A breaker must trip even if its handle is held on. This rocker makes that possible: propped by a latch, it passes the handle's push to the contact lever; unpropped, it folds.

Origin: its pivot on the mid-plane, x forward, y up, z left, in the propped position.

- Pivot: a 2 mm steel pin in the lever, from the lever's face at z -1 to z 2.
- Latch: turns about (-11.4, 0). Its end is an arc of 9.65 mm radius, z -0.9 to 1.3, whose lower edge lies at 27° above the x axis.
- Link: a 1.2 mm wire leg at (-1, 3.2), reaching to z -0.6. Its bar passes from z 3.4 to 4.6. It pushes with 25 N, 1.5 mm off the pivot.
- Movement: 62° when folding, 8° back to a 1.4 mm stop at (1.8, 2.7).
- The return spring's leg, 0.35 mm wire at z 1.6, needs a hold at (-3.5, 1.5).

500,000 a year.

The latch should carry little load and feel no turning force from the pawl. The nose reaches 6 mm from the pivot, so the link's 25 N x 1.5 / 6 becomes about 6 N on the latch. The nose's flat face lies at 122°, square to the line from the latch's own axis. The push then goes straight through that axis. The nose overlaps the latch's end by 0.8 mm.

I mould the pawl in flame-retardant PA6 with 30% glass, because the small nose must keep its edge under load.

The nose is 2.2 mm thick, to match the latch. Round the pivot and the link the body grows to 3.75 mm, which spreads the link's load: 25 / (1.2 x 3.45) = 6 MPa. The link's hole is 1.3 mm, with 0.9 mm of wall.

The pivot bore is 2.1 mm and blind. The 0.85 mm left at its end keeps the pin from working out toward the link. A 1.4 mm peg holds the spring's leg.

The part in CadQuery (millimetres):

```python
"""Pawl."""

import math

import cadquery as cq

HALF = 8.9
DRUM = 2.85
PIN_BORE = 2.1
LEAF = (-0.9, 1.3)
PAWL_R = 6
PAWL_NOSE = 122
PAWL_EYE = (-1, 3.2)
PAWL_PEG = (-3.5, 1.5)
PAWL_PIN, PAWL_W = (-4, 2), 3.1
LINK_HOLE = 1.3
PEG_R = 0.7


def polar(r, angle):
    return r * math.cos(math.radians(angle)), r * math.sin(math.radians(angle))


def disc(radius, z0, z1, centre=(0, 0), taper=0):
    """A disc from z0 up to z1; with a taper it narrows toward z1."""
    plane = cq.Workplane("XY", origin=(0, 0, z0))
    return plane.moveTo(*centre).circle(radius).extrude(z1 - z0, taper=taper)


def arm(end, width, z0, z1, taper=0):
    """A slot from the pivot to end, from z0 up to z1."""
    x, y = end
    return (
        cq.Workplane("XY", origin=(x / 2, y / 2, z0))
        .slot2D(math.hypot(x, y) + width, width, math.degrees(math.atan2(y, x)))
        .extrude(z1 - z0, taper=taper)
    )


# its nose bears on the latch, square to the line from the latch's axis
sector = (
    cq.Workplane("XY", origin=(0, 0, LEAF[0]))
    .lineTo(*polar(PAWL_R, PAWL_NOSE - 32))
    .threePointArc(polar(PAWL_R, PAWL_NOSE - 16), polar(PAWL_R, PAWL_NOSE))
    .close()
    .extrude(LEAF[1] - LEAF[0])
)
leaf = (
    sector
    .union(arm(PAWL_EYE, PAWL_W, *LEAF))
    .union(disc(2, *LEAF))
    .union(arm(PAWL_PEG, 2.4, *LEAF))
)
body = arm(PAWL_EYE, PAWL_W, LEAF[1], DRUM, taper=2).union(disc(2, LEAF[1], DRUM, taper=2))
peg = disc(PEG_R, LEAF[1], DRUM, PAWL_PEG, taper=2)

result = (
    leaf
    .union(body)
    .union(peg)
    .cut(disc(PIN_BORE / 2, *PAWL_PIN))
    .cut(disc(LINK_HOLE / 2, -HALF, HALF, PAWL_EYE))
)
```
